A machine tool's drawbar grips this stud to pull an SK30 tool holder into the spindle. Heights are from the holder's hardened end face.

- Gripper: head 13 mm, neck 9 mm, pulling face 15° from square with its outer edge at 19 mm, lead-in 30° from the axis. Neck clear from 11 to 17.5 mm.
- Drawbar's nose: strikes the top at 24 mm to eject the holder.
- Holder: counterbore 13 H7, 5.5 mm deep, with a 0.2 mm chamfer at its mouth, then M12 x 1.75; 24 mm total depth.
- Collar 17 mm, turned by a 14 mm spanner, 30 N m at most.
- Pull 9.8 kN at each tool change; no break at 20 kN.
- Coolant passes through along the axis: 8 l/min at 20 bar.
- Head concentric with the counterbore, for 20,000 rpm.
- Coolant mist; months in storage.
- 4,000 a year, in lots of a few hundred.

The fingers need a hard face and the thread needs a tough core, so I choose 16MnCr5, case-hardened with the thread masked. It is turned from 18 mm bar, since a plain heading die could not release the waist. Blackening and oil resist rust.

A 2.2 mm bore passes about 10 l/min at 20 bar and leaves 59.8 mm² in the neck: 164 MPa at 9.8 kN. An R1 fillet under the head and an R2 blend into a 45° cone ease the changes of section. The flats run out in that cone.

Head, pilot and seat are ground between centres held in the bore's 60° mouths, so they share an axis. A 12.4 mm undercut keeps the corner clear of the counterbore's edge. The pilot stops at 4.8 mm depth and the tip at 20 mm, so only the collar seats. A 9.5 mm relief, below the 9.8 mm thread root, lets the threading tool run out.

The model, in build123d:

```python
"""Pull stud."""

from math import ceil, radians, tan
from build123d import *

TOP_Z = 24
TOP_EDGE_R = 0.5
LEAD_IN_LENGTH = 2.4
LEAD_IN_ANGLE = 30  # from the axis
HEAD_D = 13  # 0/-0.1
PULL_Z = 19
PULL_EDGE_R = 0.3  # the gripper's fingers ride over it
PULL_ANGLE = 15  # from square to the axis
HEAD_FILLET_R = 1
NECK_D = 9  # 0/-0.1
NECK_BLEND_R = 2
FLANGE_D = 17
RIM_Z = 3.5
RIM_EDGE_R = 0.5
CONE_ANGLE = 45
ACROSS_FLATS = 14  # 0/-0.1
EDGE_BREAK = 0.4
UNDERCUT_Z = -1.1
UNDERCUT_D = 12.4
UNDERCUT_R = 0.5  # ground in one with the seating face, so that no step is left
PILOT_D = 13  # h6
PILOT_Z = -4.8
PILOT_FILLET_R = 1
RELIEF_D = 9.5
RELIEF_Z = -8
RELIEF_BLEND_R = 3
TIP_Z = -20
THREAD_D = 12
PITCH = 1.75
FLANK_ANGLE = 60
ROOT_D = 9.8
ROOT_R = 0.25
THREAD_END_ANGLE = 30  # from the axis
BORE_D = 2.2  # right through
MOUTH_D = 2.65
MOUTH_ANGLE = 60


def slope(angle):
    return tan(radians(angle))


TOP_D = HEAD_D - 2 * LEAD_IN_LENGTH * slope(LEAD_IN_ANGLE)
LAND_Z = TOP_Z - LEAD_IN_LENGTH
NECK_TOP_Z = PULL_Z - (HEAD_D - NECK_D) / 2 * slope(PULL_ANGLE)
NECK_FOOT_Z = RIM_Z + (FLANGE_D - NECK_D) / 2 / slope(CONE_ANGLE)
UNDERCUT_FLOOR_Z = UNDERCUT_Z + (PILOT_D - UNDERCUT_D) / 2
THREAD_END_LENGTH = (THREAD_D - RELIEF_D) / 2 / slope(THREAD_END_ANGLE)


def ring(part, d, z):
    """The circular edge of diameter d at height z."""
    circles = part.edges().filter_by(GeomType.CIRCLE).filter_by_position(Axis.Z, z - 0.01, z + 0.01)
    return min(circles, key=lambda edge: abs(edge.radius - d / 2))


def thread_groove():
    """One turn of the thread's groove, from z = 0; it stands a little past the crests."""
    apex, mouth = ROOT_D / 2 - ROOT_R, THREAD_D / 2 + 0.1
    half = (mouth - apex) * slope(FLANK_ANGLE / 2)
    with BuildPart() as groove:
        with BuildLine() as path:
            Helix(PITCH, PITCH, ROOT_D / 2)
        with BuildSketch(Plane.XZ) as vee:
            Polygon((apex, 0), (mouth, -half), (mouth, half), align=None)
            fillet(vee.vertices().sort_by(Axis.X)[0], ROOT_R)
        sweep(path=path.line, is_frenet=True)
    return groove.part


outline = [
    (0, TOP_Z), (TOP_D, TOP_Z), (HEAD_D, LAND_Z), (HEAD_D, PULL_Z),  # head
    (NECK_D, NECK_TOP_Z), (NECK_D, NECK_FOOT_Z),  # neck
    (FLANGE_D, RIM_Z), (FLANGE_D, 0),  # flange
    (UNDERCUT_D, 0), (UNDERCUT_D, UNDERCUT_FLOOR_Z),  # undercut
    (PILOT_D, UNDERCUT_Z), (PILOT_D, PILOT_Z),  # pilot
    (RELIEF_D, PILOT_Z), (RELIEF_D, RELIEF_Z),  # thread relief
    (THREAD_D, RELIEF_Z - THREAD_END_LENGTH), (THREAD_D, TIP_Z + THREAD_END_LENGTH),  # thread
    (RELIEF_D, TIP_Z), (0, TIP_Z),  # tip
]
groove = thread_groove()
with BuildPart() as stud:
    with BuildSketch(Plane.XZ):
        Polygon(*[(d / 2, z) for d, z in outline], align=None)
    revolve(axis=Axis.Z)

    fillet(ring(stud, TOP_D, TOP_Z), TOP_EDGE_R)
    fillet(ring(stud, HEAD_D, PULL_Z), PULL_EDGE_R)
    fillet(ring(stud, NECK_D, NECK_TOP_Z), HEAD_FILLET_R)
    fillet(ring(stud, NECK_D, NECK_FOOT_Z), NECK_BLEND_R)
    fillet(ring(stud, FLANGE_D, RIM_Z), RIM_EDGE_R)
    fillet([ring(stud, UNDERCUT_D, z) for z in (0, UNDERCUT_FLOOR_Z)], UNDERCUT_R)
    fillet(ring(stud, RELIEF_D, PILOT_Z), PILOT_FILLET_R)
    fillet(ring(stud, RELIEF_D, RELIEF_Z), RELIEF_BLEND_R)
    chamfer([ring(stud, FLANGE_D, 0), ring(stud, PILOT_D, PILOT_Z)], EDGE_BREAK)

    # Thread, from ahead of the tip into the relief
    turns = range(-1, ceil((RELIEF_Z - TIP_Z) / PITCH))
    with Locations(*[Location((0, 0, TIP_Z + turn * PITCH), -90) for turn in turns]):
        add(groove, mode=Mode.SUBTRACT)

    # Spanner flats, which run out in the cone
    with BuildSketch(), PolarLocations(ACROSS_FLATS / 2, 2):
        Rectangle(FLANGE_D, FLANGE_D, align=(Align.MIN, Align.CENTER))
    extrude(amount=NECK_FOOT_Z, mode=Mode.SUBTRACT)

    # Coolant bore, countersunk at each end
    with Locations(Plane.XY.offset(TOP_Z), Plane.YX.offset(-TIP_Z)):
        CounterSinkHole(BORE_D / 2, MOUTH_D / 2, counter_sink_angle=MOUTH_ANGLE)

result = stud.part
```
